The arms of a folding drone swing up to 97° down for transport, and this is the moving half of an arm's hinge. Measured outward and upward from the 5 mm pivot pin, it holds a 30 mm tube whose axis is 20 mm up and whose end is 12 mm out, with a 3.1 mm hole underneath 24 mm out; two bushes, 7 mm outside and 5 mm long with 1 mm flanges, carry it on the pin between faces 14 mm apart. Raised, it meets the fixed half 5.5 mm out, on a 35 mm round face about the tube's axis and a 19.4 mm wide lug that carries this face on up to 43 mm, bearing about 40 mm up, under 44 N m from the rotor. A 6 mm cross pin, 14 mm out and 45 mm up, takes a 4 mm latch rod pushing 360 N, inside a lever 20 mm wide within. Three leads pass through in a rubber disc for a 27 mm bore. Make 900 a year, for dusty outdoor use.

One milled piece of 7075 joins tube, pivot and latch, so no joint lies between them. The 44 N m over 40 mm puts 1.1 kN on the pin, or 16 MPa on the two bush seats.

- The sleeve grips 46 mm of tube with a wall of 1.7 mm. A 1.5 mm slit underneath and two M3 screws make it a clamp.
- The slit stops short of the tube's hole. There a short M3 screw in the 12 mm rib pins one wall and leaves the bore free for the leads.
- A 37 mm collar backs the whole 35 mm round face, and the upper lug meets the fixed half's lug above it.
- The knuckle is 12 mm wide, which with two 1 mm flanges fills the 14 mm gap. It is rounded at 5.5 mm about the pin so that it can swing.
- The upper lug is 19.4 mm wide, 0.3 mm clear of the lever on each side, with a 5 mm slot for the rod.
- The inner bore is 27 mm for the disc.

The part in CadQuery (millimetres):

```python
"""Hinge socket. The moving half: a slit sleeve for the tube, with the knuckle below and the toggle's forked lug above."""

from math import hypot
import cadquery as cq

M3 = 3
M3_CLEAR = 3.4
LEAD_IN = 0.5
AXIS_Z = 20                     # arm axis above the pivot
KNUCKLE_R = 5.5                 # knuckles and lugs; the two halves meet at x = KNUCKLE_R
KNUCKLE_W = 12
BUSH_D = 7
LUG_W = 19.4
TUBE_D = 30
TUBE_PLAY = 0.12
SLEEVE_D, SOCKET_END, SOCKET_FLOOR, SOCKET_WAY = 33.5, 58, 12, 27
COLLAR_D, COLLAR_END = 37, 10
LUG_X, LUG_Z, LUG_R, ROD_SLOT, ROD_SLOT_Z = 14, 45, 4.5, 5, 38.8
EAR_DROP, EAR_SCREW_DROP, WAIST_DROP = 25.5, 21.7, 19           # under the tube's axis
SOCKET_SCREWS, SOCKET_PIN = (41, 52), 24
SLIT, SAW_D, SAW_DROP, SOCKET_SAW = 1.5, 40, 32.5, 42           # the slit ends in the saw's radius
ROOT_R = 5.5                    # blends of ribs and lugs into the sleeves
LUG_TRUNNION_D = 6


def sleeve_section(x, end, z, d, ribs, blend):
    """A sleeve from x to end: a round of d at height z with ribs (width, reach up or down from its axis), blended in."""
    plane = cq.Workplane("YZ", origin=(x, 0, z))
    section = plane.circle(d / 2).extrude(end - x)
    for width, reach in ribs:
        section = section.union(plane.center(0, reach / 2).rect(width, abs(reach)).extrude(end - x))

    def is_root(edge):
        c = edge.Center()
        return abs(hypot(c.y, c.z - z) - d / 2) < 1e-4 and any(abs(abs(c.y) - w / 2) < 1e-4 for w, _ in ribs)

    return section.edges("|X").filter(is_root).fillet(blend)


def turned(points):
    """A solid of revolution about z from (radius, z) corners."""
    return cq.Workplane("XZ").polyline(points).close().revolve(360, (0, 0, 0), (0, 1, 0))


def tube_seat(length, d):
    """The bore for a tube, from its mouth at z = 0 down, with a lead-in."""
    r = (d + TUBE_PLAY) / 2
    return turned([(0, 0), (0, -length), (r, -length), (r, -LEAD_IN), (r + LEAD_IN, 0)])


def cable_way(length, d):
    """A bore down from z = 0, eased at both mouths."""
    r = d / 2
    return turned([(0, 0), (0, -length), (r + LEAD_IN, -length), (r, LEAD_IN - length), (r, -LEAD_IN), (r + LEAD_IN, 0)])


def clamp_cuts(screws, pin, saw, away):
    """What makes a ribbed sleeve about the x axis a clamp: the slit, the screw holes across it, and the thread for the tube's pin."""
    slit = (
        cq.Workplane("XZ")
        .center(saw + away * SAW_D / 2, -SAW_DROP)
        .slot2D(2 * SAW_D, SAW_D)
        .extrude(SLIT / 2, both=True)
    )
    holes = cq.Workplane("XZ").pushPoints([(x, -EAR_SCREW_DROP) for x in screws])
    return (
        slit
        .union(holes.circle(M3_CLEAR / 2).extrude(KNUCKLE_W))
        .union(holes.circle(M3 / 2).extrude(-KNUCKLE_W))
        .union(cq.Workplane("XY").center(pin, 0).circle(M3 / 2).extrude(-EAR_DROP))
    )


rib, lug = (KNUCKLE_W, -EAR_DROP), (LUG_W, LUG_Z + LUG_R - AXIS_Z)
knuckle = (
    cq.Workplane("XZ")
    .moveTo(0, KNUCKLE_R)
    .threePointArc((-KNUCKLE_R, 0), (0, -KNUCKLE_R))
    .lineTo(KNUCKLE_R, -KNUCKLE_R)
    .lineTo(KNUCKLE_R, KNUCKLE_R)
    .close()
    .extrude(KNUCKLE_W / 2, both=True)
)
socket = (
    sleeve_section(KNUCKLE_R, COLLAR_END, AXIS_Z, COLLAR_D, [rib, lug], ROOT_R)
    .union(sleeve_section(COLLAR_END, LUG_X + LUG_R, AXIS_Z, SLEEVE_D, [rib, lug], ROOT_R))
    .union(sleeve_section(LUG_X + LUG_R, SOCKET_END, AXIS_Z, SLEEVE_D, [rib], ROOT_R))
    .union(knuckle)
)

# waist between heel and ears; round end of the lug
waist = AXIS_Z - WAIST_DROP
waist_cut = (
    cq.Workplane("XZ")
    .polyline([(2, -16), (40, -16), (34, waist), (18, waist)])
    .close()
    .extrude(COLLAR_D, both=True)
    .edges("|Y")
    .fillet(4.5)
)
lug_axis = cq.Workplane("XZ", origin=(LUG_X, 0, LUG_Z))
lug_end = (
    lug_axis.rect(2 * LUG_R, 2 * LUG_R, centered=False).extrude(COLLAR_D, both=True)
    .cut(lug_axis.circle(LUG_R).extrude(COLLAR_D, both=True))
)
socket = socket.cut(waist_cut).cut(lug_end)

for bore in (tube_seat(SOCKET_END - SOCKET_FLOOR, TUBE_D), cable_way(SOCKET_END - KNUCKLE_R, SOCKET_WAY)):
    socket = socket.cut(bore.rotate((0, 0, 0), (0, 1, 0), 90).translate((SOCKET_END, 0, AXIS_Z)))

socket = socket.cut(
    cq.Workplane("XY", origin=(LUG_X, 0, ROD_SLOT_Z)).box(LUG_W, ROD_SLOT, LUG_W, centered=(True, True, False))
)
for x, z, d in ((0, 0, BUSH_D), (LUG_X, LUG_Z, LUG_TRUNNION_D)):
    socket = socket.cut(cq.Workplane("XZ", origin=(x, 0, z)).circle(d / 2).extrude(COLLAR_D / 2, both=True))

socket = socket.cut(clamp_cuts(SOCKET_SCREWS, SOCKET_PIN, SOCKET_SAW, 1).translate((0, 0, AXIS_Z)))

result = socket
```
